A short shaft carries the pinion that drives a sliding table, inside an aluminium block. All positions are measured from the block's left face, to the right.

| Neighbour | From, to (mm) | Bore |
|---|---|---|
| Coupling hub, one M3 set screw at its middle | -9.4 to -2.4 | 6.02 |
| Ball bearing 696 | 0 to 5 | 6 |
| Shim ring | 5 to 6 | 6.1 |
| Brass pinion, 12 mm pitch diameter | 6 to 11 | 6 H7 |
| Ball bearing 695 | 27.8 to 31.8 | 5 |

The pinion, shim and 696 go on from the coupling's end, the 695 from the other. The pinion must never slip or creep. Greatest torque is 0.925 N m, both ways, at up to 32 rpm. The coupling must come off for repair. The room is clean and dry, and nobody will oil or repaint the shaft. 25 a year.

Everything but the far bearing goes on from the coupling's end, so the diameters step up from there to one shoulder. I turn the shaft from 7 mm bright 303 bar. The bar's own surface stays as the shoulder from 11 to 27.8 mm: the pinion stops on its left and the 695 on its right. A collet grips that surface while both ends are turned.

The pinion's seat has a straight knurl, raised to 6.10 mm over its crests, and is pressed into the 6 mm bore. An H7 bore may measure 6.012 mm, 0.002 more than a knurl of 6.01 mm, and on that the pinion would slip. At 6.10 mm the crests bite at least 0.04 mm deep into the brass. The bearing seats are 0.02 mm under size, 5.98 and 4.98, so the inner rings slide on with retaining compound and need no press.

At the coupling, a flat 8 mm long and 0.5 deep takes the set screw, so its burr can't jam the hub. Torsion there is 16 x 925 / (π x 5.98³) = 22 MPa, a little more with the flat, which is low for 303. Both ends have a 0.4 mm chamfer.

The part in build123d (millimetres):

```python
"""Pinion shaft."""

from collections import namedtuple
from build123d import *

LEAD_IN = 0.4  # chamfer on the shaft's ends
POST_W = 50
GEAR_W = 5
Bearing = namedtuple("Bearing", "bore d w race")
NEAR, FAR = Bearing(6, 15, 5, 8.9), Bearing(5, 13, 4, 7.6)  # 696 and 695
BOND, END_FLOAT = 0.02, 0.2  # the inner rings slide on with retaining compound; the far outer ring floats
KNURL = NEAR.bore + 0.1  # over the crests of a straight knurl, drawn as a plain cylinder; they bite into the pinion's bore
SHOULDER = 7
SHIM_T = 1
FLAT_DEPTH = 0.5
FLAT_L = 8
PINION_Z = NEAR.w + SHIM_T  # from the head block's left face
BLOCK_W = 32
BLOCK_RIGHT = POST_W / 2
BLOCK_LEFT = BLOCK_RIGHT - BLOCK_W
SHAFT_END = BLOCK_W - END_FLOAT
MOTOR_X = -41
SHAFT_FRONT = 20.6
HUB_L = 7
HUB_GAP = 4
COUPLING_X = MOTOR_X + SHAFT_FRONT - HUB_L  # the motor's hub is set by a gauge from the flange, as the shaft's length strays
STUB = BLOCK_LEFT - COUPLING_X - HUB_L - HUB_GAP


def brick(x, y, z, mode=Mode.ADD):
    """A box between two values on each axis, in the part that is being built."""
    with Locations(Pos(*[(a + b) / 2 for a, b in (x, y, z)])):
        Box(*[abs(b - a) for a, b in (x, y, z)], mode=mode)


def rod(d, start, end, mode=Mode.ADD):
    """A cylinder along z, in the part that is being built."""
    with Locations((0, 0, (start + end) / 2)):
        Cylinder(d / 2, abs(end - start), mode=mode)


with BuildPart() as shaft:
    rod(NEAR.bore - BOND, -STUB, PINION_Z)
    rod(KNURL, PINION_Z, PINION_Z + GEAR_W)
    rod(SHOULDER, PINION_Z + GEAR_W, SHAFT_END - FAR.w)
    rod(FAR.bore - BOND, SHAFT_END - FAR.w, SHAFT_END)
    chamfer([edge for k in (0, -1) for edge in shaft.faces().sort_by(Axis.Z)[k].edges()], LEAD_IN)
    brick((NEAR.bore / 2 - FLAT_DEPTH, SHOULDER), (-SHOULDER, SHOULDER), (-STUB, FLAT_L - STUB), Mode.SUBTRACT)

result = shaft.part
```
